Each of a quadcopter's four corners needs an arm to carry its motor, 8,000 a year, outdoors between -10 and 50 °C. From the motor axis, the motor's 31 mm foot sits on top with four M3 threads on a 19 mm circle, at 45° to the arm's length, and a 5.7 mm screw head projects 0.2 mm below the foot at its centre; the body's plates grip the arm above and below from 96.6 mm inward, with M3 screws at 103.6 and 127.6 mm. The arm's line meets the body's centre plane at 146.8 mm and 54.8° to it, where the mirrored arm begins, and the load is 24 N of upward thrust with 0.30 N m of torque about the motor axis.

Bending sets the section. I use 6 mm phenolic laminate, 17 mm wide, routed flat. If the outer screw hole took the whole moment, the stress would be 24 × 103.6 / (13.8 × 6² / 6) = 30 MPa, about a third of the material's bending strength. The tip rises about 3.4 mm at full thrust, so vibration has to be tested.

The root comes to a symmetrical point. One of its two faces lies along the centre plane, 0.05 mm short of it, whichever way up the arm is fitted. One shape therefore serves left and right, and all 8,000 are alike.

At the motor the arm widens to a disc of 14 mm radius, blended in with 10 mm radii, which puts material round the four foot screws. The 7 mm hole at its centre clears the projecting screw head by 0.65 mm all round. The screw holes are 3.2 mm.

The part in OpenSCAD (millimetres):

```openscad
// Arm. One shape for all four: the pointed roots of a pair meet on the centre line.

$fn = 96;

MOTOR_X = 120;
MOTOR_Y = 106;
POST_X = 15.75;
POST_MID_Y = 32.5;
ARM_T = 6;
ARM_W = 17;
ARM_PAD_R = 14;
ARM_FLARE_R = 10;
ARM_ANGLE = atan2(MOTOR_Y - POST_MID_Y, MOTOR_X - POST_X);
ARM_SPAN = norm([MOTOR_X - POST_X, MOTOR_Y - POST_MID_Y]);  // motor axis to inner screw
ARM_SCREW_PITCH = 24;
ARM_ROOT_GAP = 0.05;
ARM_BORE = 7;
M3_CLEAR = 3.2;
FOOT_PCD = 19;  // four M3 on a 19 mm circle, the standard foot of this size

TIP_R = 2;
SHOULDER_R = 1;
eps = 0.01;

ARM_HOLES = [-ARM_SPAN, ARM_SCREW_PITCH - ARM_SPAN];

root = -ARM_SPAN - (POST_X - ARM_ROOT_GAP) / cos(ARM_ANGLE);

// A circle of radius r that touches the mitred root faces, y off the centre line.
module root_corner(r, y) {
    translate([root + r / cos(ARM_ANGLE) + abs(y) * tan(ARM_ANGLE), y])
        circle(r);
}

module beam() {
    hull() {
        root_corner(TIP_R, 0);
        for (side = [-1, 1])
            root_corner(SHOULDER_R, side * (ARM_W / 2 - SHOULDER_R));
        translate([-1, -ARM_W / 2])
            square([1, ARM_W]);
    }
}

module plan() {
    // Flare the beam into the motor pad.
    offset(r = -ARM_FLARE_R) offset(delta = ARM_FLARE_R)
        union() {
            beam();
            circle(ARM_PAD_R);
        }
}

module hole(d) {
    translate([0, 0, -eps])
        cylinder(d = d, h = ARM_T + 2 * eps);
}

module arm() {
    difference() {
        linear_extrude(ARM_T)
            plan();
        hole(ARM_BORE);
        for (k = [0:3])
            rotate([0, 0, 45 + 90 * k])
                translate([FOOT_PCD / 2, 0, 0])
                    hole(M3_CLEAR);
        for (x = ARM_HOLES)
            translate([x, 0, 0])
                hole(M3_CLEAR);
    }
}

arm();
```
